Closing the top of a 63 bar valve body, this piece also carries the 24 mm stem's packing and the nut that drives the stem. From the underside of its joint, the body offers a 104 mm recess with a gasket of 80 to 103 mm at 6 mm below, and six M16 studs on 135 mm pulling 180 kN. A bushing screws in from below, M39 x 1.5 from 21 to 33 mm. Packing 36 mm across fills 38 to 63 mm. The gland above it, 107 x 42 mm, reaches 104.5 mm and must lift a further 50 mm. Its two eyebolts, 10 mm wide at the eye, swing on 8 mm pins at 63 mm height, 42.5 mm each side of the axis. The drive nut's 50 mm collar, 10 mm high, stands at 163 mm under an M52 x 1.5 retaining nut 16.5 mm deep, and thrusts 24 kN up or 26 kN down. Make 1,500 a year, rustproof inside.

Packing box and drive nut must share one axis, so I make cover and yoke as a single 304 investment casting and bore it from both ends.

The flange is 165 mm across and 21 mm thick, with a 103.8 mm spigot that centres it in the recess. The box is 36 mm in bore, with its mouth 75.5 mm above the joint, opened to 37.5 mm to lead the rings in.

Two arms carry the boss. Each is 11 mm thick and 39 mm wide with a rib outside; 26 kN shared by the two gives 30 MPa of direct stress even without the ribs. The boss, loaded between the arms, bends them too: as a beam built in over 73 mm it puts at most 26 kN x 73 mm / 8 = 237 N·m into each. With the ribs that makes just under 150 MPa in all, against a yield of 205 MPa for cast 304, so the ribs must stay. The 56 mm window between them passes the 42 mm wide gland. The boss starts at 155 mm, just above the lifted gland at 154.5 mm.

Four lugs, each 10 mm thick, stand in pairs 13 mm apart round the eyebolts. The boss is 65 mm across, bored for the collar and threaded above it, with an M6 hole for a grease nipple level with the collar.

The part in FreeCAD (millimetres):

```python
"""Bonnet."""

import math

import FreeCAD as App
import Part
from FreeCAD import Vector

BREAK = 0.5
NECK_D = 100
WALL = 10
ROOM_D = NECK_D - 2 * WALL
JOINT_D = 165
JOINT_T = 21
STUDS = 6
STUD_PCD = 135
STUD_HOLE = 17.5
SPIGOT_D, SPIGOT_H, SPIGOT_PLAY = 104, 6, 0.2
DOME_D, DOME_FOOT, DOME_TOP, DOME_R, BOX_D, BOX_TOP = 104, 22.5, 36, 60, 60, 75.5
BOSS_D, BOSS_FOOT = 65, 155
WINDOW_W, ARM_SPAN, ARM_W, ARM_FOOT, ARM_TOP = 56, 78, 39, 59, 167
RIB_W, RIB_SIDE = 12, [(36, 55), (51, 69), (51, 164), (27.5, 185)]  # corners of the rib's outer edge
LUG_GAP, LUG_T, LUG_R, PIN_Y, PIN_Z = 13, 10, 10, 42.5, 63
BLEND = 2
ROOF, ROOF_BLEND, BOX_BORE, BOSS_FLOOR, BOSS_TOP, BOSS_HOLE = 21, 13, 36, 163, 190, 27
BOX_MOUTH, BOX_LEAD = 37.5, 2  # lead-in for packing and gland
NIPPLE_D = 6
PITCH = 1.5
BUSH_THREAD = 39
BUSH_THREAD_L = 12
PIN_HOLE = 8
COLLAR_H = 10
FLOAT = 0.5
KEEPER_THREAD = 52
KEEPER_L = BOSS_TOP - BOSS_FLOOR - COLLAR_H - FLOAT
LUG_FACE = LUG_GAP / 2 + LUG_T
X, Y, Z = Vector(1, 0, 0), Vector(0, 1, 0), Vector(0, 0, 1)
STUD_PLACES = [App.Rotation(Z, i * 360 / STUDS).multVec(Vector(STUD_PCD / 2, 0, 0)) for i in range(STUDS)]
EYE_PLACES = [Vector(-LUG_FACE - 1, y, PIN_Z) for y in (-PIN_Y, PIN_Y)]


def turned(outline):
    """The solid of an outline of (radius, place along the axis); the axis is Z."""
    points = [Vector(r, 0, z) for r, z in outline]
    return Part.Face(Part.makePolygon(points + points[:1])).revolve(Vector(), Z, 360)


def plate(corners, width):
    """An upright plate, centred on the XZ plane, of an outline of (x, z, corner radius)."""
    points = [Vector(x, -width / 2, z) for x, z, _ in corners]
    bends = []
    for i, (_, _, radius) in enumerate(corners):
        corner = points[i]
        if not radius:
            bends.append((corner, None, corner))
            continue
        back = (points[i - 1] - corner).normalize()
        ahead = (points[(i + 1) % len(points)] - corner).normalize()
        half = back.getAngle(ahead) / 2
        reach = radius / math.tan(half)
        middle = corner + (back + ahead).normalize() * (radius / math.sin(half) - radius)
        bends.append((corner + back * reach, middle, corner + ahead * reach))
    edges = []
    for i, (start, middle, end) in enumerate(bends):
        edges.append(Part.makeLine(bends[i - 1][2], start))
        if middle is not None:
            edges.append(Part.Arc(start, middle, end).toShape())
    return Part.Face(Part.Wire(edges)).extrude(Vector(0, width, 0))


def softened(solid, radius):
    """A plate with a fillet round both of its sides."""
    return solid.makeFillet(radius, [e for e in solid.Edges if abs(e.CenterOfMass.y) > 1])


def meeting_edges(solid, *parts):
    """The edges of a solid along which the skins of its parts meet."""
    skins = [Part.makeCompound(part.Faces) for part in parts]
    found = []
    for edge in solid.Edges:
        middle = Part.Vertex(edge.valueAt((edge.FirstParameter + edge.LastParameter) / 2))
        if all(skin.distToShape(middle)[0] < 1e-3 for skin in skins):
            found.append(edge)
    return found


def blended(base, shapes, radius):
    """Shapes cast onto a base, with a fillet round the foot of each."""
    casting = base.fuse(shapes)
    return casting.makeFillet(radius, meeting_edges(casting, base, Part.makeCompound(shapes)))


def column_of(box, boss, top):
    """Dome, stuffing box and boss, turned in one piece."""
    shoulder, foot = Vector(box, 0, DOME_TOP), Vector(DOME_D / 2, 0, DOME_FOOT)
    chord = foot - shoulder
    outward = Vector(-chord.z, 0, chord.x).normalize()
    centre = (shoulder + foot) * 0.5 - outward * math.sqrt(DOME_R**2 - (chord.Length / 2) ** 2)

    # fillet between the dome and the stuffing box
    radius = 2 * BLEND
    x = box + radius
    hub = Vector(x, 0, centre.z + math.sqrt((DOME_R + radius) ** 2 - (x - centre.x) ** 2))
    upper = Vector(box, 0, hub.z)
    lower = centre + (hub - centre) * (DOME_R / (DOME_R + radius))
    blend_middle = hub + (upper + lower - hub * 2).normalize() * radius
    dome_middle = centre + (lower + foot - centre * 2).normalize() * DOME_R

    rest = [(DOME_D / 2, 0), (0, 0), (0, top), (boss, top), (boss, BOSS_FOOT - 10), (box, BOSS_FOOT - 30)]
    sides = Part.makePolygon([foot, *[Vector(r, 0, z) for r, z in rest], upper])
    outline = Part.Wire([
        Part.Arc(upper, blend_middle, lower).toShape(),
        Part.Arc(lower, dome_middle, foot).toShape(),
        *sides.Edges,
    ])
    return Part.Face(outline).revolve(Vector(), Z, 360)


def lug_blank():
    """One lug, with its rounded nose round the pin."""
    pin = Vector(LUG_GAP / 2, PIN_Y, PIN_Z)
    low, middle, high = [
        Vector(0, math.cos(math.radians(a)), math.sin(math.radians(a))) for a in (-78, 1, 80)
    ]
    start, end = pin + low * LUG_R, pin + high * LUG_R
    nose = Part.Arc(start, pin + middle * LUG_R, end).toShape()
    root = Part.makePolygon([
        end,
        end + Vector(0, -high.z, high.y) * 28,
        start - Vector(0, -low.z, low.y) * 28,
        start,
    ])
    lug = Part.Face(Part.Wire([nose, *root.Edges])).extrude(Vector(LUG_T, 0, 0))
    rims = [
        e for e in lug.Edges
        if abs(e.CenterOfMass.x - LUG_GAP / 2 - LUG_T / 2) > 1 and e.CenterOfMass.y > PIN_Y / 2
    ]
    return lug.makeFillet(2.5, rims)


def yoke(stock=0):
    """Dome, stuffing box, lugs, ribbed arms and boss."""
    column = column_of(BOX_D / 2, BOSS_D / 2, BOSS_TOP + stock)

    x = ARM_SPAN / 2
    arms = plate([(-x, ARM_FOOT, 19), (x, ARM_FOOT, 19), (x, ARM_TOP, 13), (-x, ARM_TOP, 13)], ARM_W)
    arms = softened(arms, BLEND)

    side = [(RIB_SIDE[0][0], JOINT_T, 0), *[(x, z, 16) for x, z in RIB_SIDE[:3]], (*RIB_SIDE[3], 0)]
    ribs = plate([*side, *[(-x, z, r) for x, z, r in side[::-1]]], RIB_W)
    ribs = softened(ribs, BLEND)

    lug = lug_blank()

    x = WINDOW_W / 2
    window = plate([(-x, BOX_TOP, 3), (x, BOX_TOP, 3), (x, BOSS_FOOT, 3), (-x, BOSS_FOOT, 3)], 2 * BOSS_D)

    lugs = [one.rotated(Vector(), Z, angle) for one in (lug, lug.mirror(Vector(), X)) for angle in (0, 180)]
    solid = blended(blended(blended(column, [arms], BLEND), [ribs], BLEND), lugs, 1.5)
    cast = solid.cut(window)
    return cast.makeFillet(1, meeting_edges(cast, solid, window))


def bonnet_flange():
    """Outline from the spigot round to the dome, as (radius, z)."""
    spigot, rim = (SPIGOT_D - SPIGOT_PLAY) / 2, JOINT_D / 2
    return [(spigot - BREAK, -SPIGOT_H), (spigot, BREAK - SPIGOT_H), (spigot, 0), (rim - BREAK, 0), (rim, BREAK),
            (rim, JOINT_T - BREAK), (rim - BREAK, JOINT_T), (DOME_D / 2, JOINT_T)]


def dome_room():
    """The hollow under the dome"""
    room = Part.makeCylinder(ROOM_D / 2, ROOF + SPIGOT_H, Vector(0, 0, -SPIGOT_H))
    return room.makeFillet(ROOF_BLEND, [e for e in room.Edges if e.CenterOfMass.z > ROOF - 0.01])


def box_bore():
    """The bushing's thread, its run-out and the stuffing box, as (radius, z)"""
    thread, core, end = BUSH_THREAD / 2, (BUSH_THREAD - PITCH) / 2, ROOF + BUSH_THREAD_L + BREAK
    return [(thread, ROOF), (thread, end), (core, end), (core, end + 2 * PITCH), (BOX_BORE / 2, end + 2.5 * PITCH),
            (BOX_BORE / 2, BOX_TOP - BOX_LEAD), (BOX_MOUTH / 2, BOX_TOP)]


def boss_bore():
    """The retaining nut's thread, the collar's room and the stem's hole, as (radius, z)"""
    thread, core, end = KEEPER_THREAD / 2, (KEEPER_THREAD - PITCH) / 2, BOSS_TOP - KEEPER_L - BREAK
    return [(thread, BOSS_TOP), (thread, end), (core, end), (core, BOSS_FLOOR), (BOSS_HOLE / 2, BOSS_FLOOR), (BOSS_HOLE / 2, BOSS_FOOT)]


casting = yoke()
bonnet = casting.fuse(turned([(0, -SPIGOT_H), *bonnet_flange(), (0, JOINT_T)])).removeSplitter()
bonnet = bonnet.cut(dome_room())
for bore in (box_bore(), boss_bore()):
    bonnet = bonnet.cut(turned([(0, bore[0][1]), *bore, (0, bore[-1][1])]))
for place in STUD_PLACES:
    bonnet = bonnet.cut(Part.makeCylinder(STUD_HOLE / 2, JOINT_T, place))
for place in EYE_PLACES:
    bonnet = bonnet.cut(Part.makeCylinder(PIN_HOLE / 2, 2 * LUG_FACE + 2, place, X))
bonnet = bonnet.cut(Part.makeCylinder(NIPPLE_D / 2, BOSS_D, Vector(0, 0, BOSS_FLOOR + COLLAR_H / 2), Y))

result = bonnet
Part.show(result)
```
